A small stabilising bar spins above a micro rotor at up to 32,000 rpm and carries weights at its ends. This part is one of its two identical stiff skins, with a 0.02 mm film between them.

From the shaft axis, with the bar along Y: two chip weights, 1.6 × 0.8 mm, sit at each end, one above and one below, centred on y = ±13.2 with the long side along X. In the middle a T is fixed to the shaft: a 4.5 × 0.6 mm bar on -Y and a stem 2.4 mm wide up to y = 1.05. The skin tilts ±15° about the X axis on bare film from x = 1.35 to 2.25 each side, 0.27 mm wide.

Two rod seats, 1.0 mm wide, hinge at y = ±1.6 on 0.3 mm of bare film and end at radius 2.9. They swing by 15° and nothing may touch them. Weights and arm pull outward with 0.9 N at each end, shared by both skins. 40 a year.

The rod seats stand exactly where the arms would meet the disc, so the pull has to go round them. I put a frame 2.0 mm wide astride each seat. Its legs run back into a 5.8 mm disc, and its end bar carries the arm. Disc, frames, arms and end pads are one piece of 0.095 mm phenolic laminate, laser cut, with no root joint to fail.

One skin takes 0.45 N. In the 0.6 mm arm that is 0.45 / 0.057 = 8 MPa. The frame's 0.35 mm end bar is worse: it spans 1.3 mm and bends to 0.45 × 1.3 / 8 / 0.0019 = 38 MPa. Phenolic breaks near 100 MPa, so the corners at the arm's root and in the frame's window are rounded to 0.15 mm.

The pads are 1.8 × 1.0 mm, which leaves 0.1 mm round each weight. Between seat tip and end bar there is 0.35 mm for the swing.

The model, in CadQuery:

```python
"""Flybar plate face."""

import cadquery as cq

FACE = 0.095
HINGE_GAP, SEAT_GAP = 0.27, 0.3
TEETH, TOOTH_DEPTH = 3, 0.06  # rounded, and two kerfs from one to the next, so that the laser can follow them
CHANNEL = 0.15  # one pass of the laser
PLATE_D = 5.8
BAR_LENGTH, BAR_WIDTH = 4.5, 0.6
STEM_WIDTH, STEM_LENGTH = 2.4, 1.05
HINGE_FROM, HINGE_TO = STEM_WIDTH / 2 + CHANNEL, BAR_LENGTH / 2
FLYBAR_LEVER = 1.6
SEAT_WIDTH = 1.0
FLYBAR_SPAN = 26.4  # between the weights' centres
ARM_WIDTH = 0.6
FRAME_TO, FRAME_BAR = 3.6, 0.35
FRAME_WINDOW = SEAT_WIDTH + 2 * CHANNEL
FRAME_R = 0.15  # in the corners that carry the pull of arm and weights
PAD_LENGTH, PAD_WIDTH = 1.0, 1.8  # between the two weights


def hub_opening():
    """The T with the channels round its limbs and the toothed edges of its flexures."""
    step = (HINGE_TO - HINGE_FROM) / (2 * TEETH)
    y = HINGE_GAP / 2
    half = (
        cq.Workplane("XY")
        .moveTo(0, -BAR_WIDTH - CHANNEL)
        .lineTo(BAR_LENGTH / 2, -BAR_WIDTH - CHANNEL)
        .tangentArcPoint((CHANNEL, CHANNEL))
        .lineTo(HINGE_TO + CHANNEL, y)
        .threePointArc((HINGE_TO + CHANNEL / 2, y + CHANNEL / 2), (HINGE_TO, y))
    )
    for k in reversed(range(2 * TEETH)):
        half = half.threePointArc(
            (HINGE_FROM + (k + 0.5) * step, y - (-1) ** k * TOOTH_DEPTH / 2),
            (HINGE_FROM + k * step, y),
        )
    half = (
        half.lineTo(HINGE_FROM, STEM_LENGTH)
        .tangentArcPoint((-CHANNEL, CHANNEL))
        .lineTo(0, STEM_LENGTH + CHANNEL)
        .close()
        .extrude(FACE)
    )
    return half.mirror("YZ", union=True)


def seat_slits(lever):
    """The slits on both sides of each seat, from its flexure out through the rim."""
    root = lever - SEAT_GAP / 2
    return (
        cq.Workplane("XY")
        .rarray(SEAT_WIDTH + CHANNEL, root + PLATE_D / 2, 2, 2)
        .slot2D(PLATE_D / 2 - root + CHANNEL, CHANNEL, 90)
        .extrude(FACE)
    )


def seat_openings(lever):
    """The seats and their flexures, from slit to slit."""
    root, end = lever - SEAT_GAP / 2, PLATE_D / 2 + CHANNEL
    return (
        cq.Workplane("XY")
        .rarray(1, root + end, 1, 2)
        .rect(SEAT_WIDTH + CHANNEL, end - root)
        .extrude(FACE)
    )


def flybar_plan():
    """Plate, frames, arms and pads; each frame stands astride a seat."""
    window = (
        cq.Workplane("XY")
        .rect(FRAME_WINDOW, 2 * (FRAME_TO - FRAME_BAR))
        .extrude(FACE)
        .edges("|Z")
        .fillet(FRAME_R)
    )
    arms = cq.Workplane("XY").rect(ARM_WIDTH, FLYBAR_SPAN).extrude(FACE)
    plate = cq.Workplane("XY").circle(PLATE_D / 2).extrude(FACE)
    pads = (
        cq.Workplane("XY")
        .rarray(1, FLYBAR_SPAN, 1, 2)
        .rect(PAD_WIDTH, PAD_LENGTH)
        .extrude(FACE)
    )
    return (
        cq.Workplane("XY")
        .rect(FRAME_WINDOW + 2 * FRAME_BAR, 2 * FRAME_TO)
        .extrude(FACE)
        .union(arms)
        .edges("|Z")
        .edges(cq.selectors.BoxSelector((-ARM_WIDTH, -2 * FRAME_TO, -FACE), (ARM_WIDTH, 2 * FRAME_TO, 2 * FACE)))
        .fillet(FRAME_R)
        .cut(window)
        .union(plate)
        .union(pads)
    )


lever = FLYBAR_LEVER

result = (
    flybar_plan()
    .cut(hub_opening())
    .cut(seat_slits(lever))
    .cut(seat_openings(lever))
)
```
